This boss houses the outboard bearing of a track's drive sprocket, in oil, 30 m under water. Distances run outward from the track's middle.

It is welded into a bearing plate that lies between 85 and 94.5. Inside it turn a 28 mm neck with a 28 × 47 × 10 mud seal, and a 6204 bearing (47 outside, 14 wide) whose inner ring sits from 83 to 97. The bearing must be free to float 1.5 each way, since the motor locates the shaft. A cap 4.5 thick, with a 47 spigot and O-ring, closes the outer end; four M5 screws hold it.

The rotating flange ends at 66.8. On it stand four screw heads, 16 across, on an 84 circle, reaching to 76.8. Nothing may pass 110, the track's edge. Straight pull brings 2.2 kN on the bearing, and a stone under one edge of the track adds to it. Annual need: 120, two per robot.

Seal and bearing share an outside diameter of 47 mm, so one seat size serves both, parted by a web. The web is 2.5 mm thick with a 39 mm bore. Outside water presses the seal against it with only 0.3 MPa × 1,120 mm² = 336 N.

The body is turned from 76.2 mm S235 bar, which welds readily into the plate and leaves a 14.6 mm wall for M5 threads on a 62 mm circle. They are blind, so no water passes them. Toward the sprocket the outside steps down to a 58 mm nose, which runs between the screw heads with 5 mm to spare and ends 1.7 mm from the rotating flange.

The web's outer face lies at 81.5, giving the bearing its 1.5 mm of float on that side; the cap sets the other. The end at 105 keeps the cap inside the track's edge. Welding would distort the seats, so both are finished afterwards.

The model, in OpenSCAD:

```openscad
// Outer boss. Holds the bearing in oil; the water presses the seal against the web, and the cap against the end.

$fn = 180;
eps = 0.01;

WHEEL_BEARING = [20, 47, 14];
OUTER_BOSS_D = 76.2;
OUTER_BOSS_X = [68.5, 105];  // from the track's middle
OUTER_NOSE = [58, 80];  // the nose passes between the stub's bolts
OUTER_WEB = [39, 79, 81.5];
CAP_SCREW_PCD = 62;
CAP_SCREW_D = 5;
CAP_SCREW_PITCH = 0.8;

start = OUTER_BOSS_X[0];
end = OUTER_BOSS_X[1];
seat = WHEEL_BEARING[1];
nose = OUTER_NOSE[0];
step = OUTER_NOSE[1];
web = OUTER_WEB[0];
near = OUTER_WEB[1];
far = OUTER_WEB[2];

function unit(v) = v / norm(v);
function point(corner) = [corner[0] / 2, corner[1]];

// The half section of a round piece about z, through corners [diameter, z] or [diameter, z, chamfer].
module section(corners) {
    n = len(corners);
    polygon([
        for (k = [0 : n - 1])
            let (c = corners[k], p = point(c))
            each len(c) > 2
                ? [for (j = [k + n - 1, k + 1]) p + c[2] * unit(point(corners[j % n]) - p)]
                : [p]
    ]);
}

// A blind thread, up along z; its core hole goes three pitches deeper.
module tapped(d, pitch, depth) {
    core = d - pitch;
    floor_z = depth + 3 * pitch;
    rotate_extrude()
        section([[0, -eps], [d, -eps], [d, depth], [core, depth], [core, floor_z], [0, floor_z + 0.3 * core]]);
}

difference() {
    rotate_extrude()
        section([
            [seat, start, 0.8],
            [nose, start, 1],
            [nose, step],
            [OUTER_BOSS_D, step, 1],
            [OUTER_BOSS_D, end, 0.5],
            [seat, end, 1],
            [seat, far],
            [web, far],
            [web, near],
            [seat, near]
        ]);

    for (k = [0 : 3])
        rotate([0, 0, 45 + 90 * k])
            translate([CAP_SCREW_PCD / 2, 0, end])
                rotate([180, 0, 0])
                    tapped(CAP_SCREW_D, CAP_SCREW_PITCH, 10);
}
```
